In a generator's outdoor canopy, a wall 500 mm wide and 1,920 mm high carries a service door's hinges, and must keep out driving rain. Seen from outside the door is on the left; measured from the right edge, the foot and the outer face inward, M8 bolts 20 mm in join the next wall and a bulkhead at the right edge (90, 670, 1,250 and 1,830 mm) and sill and header at the left edge (55, 1,600 and 1,800 mm); 100 and 330 mm across, M8 bolts join the skid 80 mm in and M6 bolts the roof 20 mm in. The door opening runs from 110 to 1,520 mm, the 28 mm deep door shuts on a push-on seal squeezed to 12 mm, its hinges' M6 studs sit 480 mm across at 205, 255, 1,375 and 1,425 mm, and a 60 mm lining covers the inside; 200 a year, one a set.

Two hundred panels a year do not pay for press tools, so this is a tray cut by laser and folded on the brake from 1.5 mm DC01. Its corners are welded shut against rain before powder coating. It is bolted to its neighbours through inward flanges, so a damaged panel can be exchanged.

Most flanges are 37 mm deep, which gives the bolt lines at 20 mm room for their nuts. The foot flange is 100 mm deep: its bolts, 80 mm in, lie clear of the 60 mm lining, and a spanner reaches them with the lining in place.

Along the door opening the left flange runs on to 40 mm and turns 20 mm into the opening. That lip carries the seal, and its depth is the door's 28 mm plus 12 mm of squeezed seal.

The hinge holes are 20 mm from the left edge, where the flange close behind them stiffens the sheet.

CAD program (FreeCAD, mm):

```python
"""Far narrow panel."""

import math
import FreeCAD as App
import Part
from FreeCAD import Vector

CLEAR = {4: 4.5, 5: 5.5, 6: 6.6, 8: 9, 10: 11, 12: 13.5, 16: 17.5}
DECK = 400  # top of the skid, foot of the canopy
WALL_H = 1920
NARROW_W = 500
SILL_H = 110
BAY_H = 1410
SKIN, SKIN_BEND = 1.5, 2.5  # sheet and inner bend radius
FLANGE = 37
FOOT_FLANGE = 100
REBATE, LIP = 40, 20  # depth and width of the lip that carries a door seal
BOLT_IN, FOOT_BOLT_IN = 20, 80  # bolt lines behind the outer face
SEAM_Z, SILL_BOLT_Z, HEADER_BOLT_Z = (90, 670, 1250, 1830), (SILL_H / 2,), (1600, 1800)
JAMB_Z = SILL_BOLT_Z + HEADER_BOLT_Z
NARROW_BOLTS = (100, 330)
DOOR_Z = DECK + SILL_H + BAY_H / 2
HINGE_Z = 585
HINGE_STUD_X, HINGE_STUD_Z = (-20, 40), (-25, 25)
RIGHT, FAR, UP = Vector(1, 0, 0), Vector(0, 1, 0), Vector(0, 0, 1)
BOTH = (-1, 1)


def outline(points, radii):
    """A face with lines through the points, and an arc of the given radius at each corner."""
    corners = []
    for k, (here, radius) in enumerate(zip(points, radii)):
        if not radius:
            corners.append((here,))
            continue
        back = (points[k - 1] - here).normalize()
        ahead = (points[(k + 1) % len(points)] - here).normalize()
        half = math.acos(back.dot(ahead)) / 2
        crown = here + (back + ahead).normalize() * (radius / math.sin(half) - radius)
        reach = radius / math.tan(half)
        corners.append((here + back * reach, crown, here + ahead * reach))
    edges = []
    for corner, following in zip(corners, corners[1:] + corners[:1]):
        if len(corner) == 3:
            edges.append(Part.Arc(*corner).toShape())
        edges.append(Part.makeLine(corner[-1], following[0]))
    return Part.Face(Part.Wire(edges))


def fold(axis, line, length):
    """Sheet folded about an axis: its metal lies left of the line, and each corner is a bend."""
    ways = [(b - a).normalize() for a, b in zip(line, line[1:])]
    back, face_radii, back_radii = [], [], []
    for point, before, after in zip(line, [ways[0]] + ways, ways + [ways[-1]]):
        back.append(point + axis.cross(before + after) * (SKIN / (1 + before.dot(after))))
        bend = before.cross(after).dot(axis)
        if abs(bend) < 1e-9:
            radii = (0, 0)
        elif bend > 0:
            radii = (SKIN_BEND + SKIN, SKIN_BEND)
        else:
            radii = (SKIN_BEND, SKIN_BEND + SKIN)
        face_radii.append(radii[0])
        back_radii.append(radii[1])
    return outline(line + back[::-1], face_radii + back_radii[::-1]).extrude(axis * length)


def drill(axis, places, d):
    """Cutters for holes through the sheet at the given places on its face."""
    return [Part.makeCylinder(d / 2, 4 * SKIN, place - axis * (2 * SKIN), axis) for place in places]


BEND = SKIN_BEND + SKIN  # outer radius: flanges stop this far short of a corner


def wall_tray(width, height):  # the corners are welded shut and ground before coating
    sides = [Vector(0, FLANGE, BEND), Vector(0, 0, BEND), Vector(width, 0, BEND), Vector(width, FLANGE, BEND)]
    ends = [Vector(BEND, FLANGE, height), Vector(BEND, 0, height), Vector(BEND, 0, 0), Vector(BEND, FOOT_FLANGE, 0)]
    return fold(UP, sides, height - 2 * BEND).fuse(fold(RIGHT, ends, width - 2 * BEND))


def jamb_lip(x):
    """The lip for a door seal on the upright flange at x, reaching into the opening."""
    return fold(UP, [Vector(x, BEND, SILL_H), Vector(x, REBATE, SILL_H), Vector(x + LIP, REBATE, SILL_H)], BAY_H)


def seam_holes(x, heights):
    return drill(RIGHT, [Vector(x, BOLT_IN, z) for z in heights], CLEAR[8])


def foot_holes(places):
    return drill(UP, [Vector(x, FOOT_BOLT_IN, 0) for x in places], CLEAR[8])


def eave_holes(places):
    return drill(UP, [Vector(x, BOLT_IN, WALL_H) for x in places], CLEAR[6])


def hinge_holes(x, middle):
    return drill(FAR, [Vector(x, 0, middle + s * HINGE_Z + z) for s in BOTH for z in HINGE_STUD_Z], CLEAR[6])


def make_narrow_panel():
    panel = wall_tray(NARROW_W, WALL_H).fuse(jamb_lip(NARROW_W)).removeSplitter()
    holes = seam_holes(0, SEAM_Z)
    holes += seam_holes(NARROW_W, JAMB_Z)
    holes += foot_holes(NARROW_BOLTS)
    holes += eave_holes(NARROW_BOLTS)
    holes += hinge_holes(NARROW_W + HINGE_STUD_X[0], DOOR_Z - DECK)
    return panel.cut(Part.makeCompound(holes))


part = make_narrow_panel()

result = part.mirror(Vector(0, 0, 0), FAR)
Part.show(result)
```
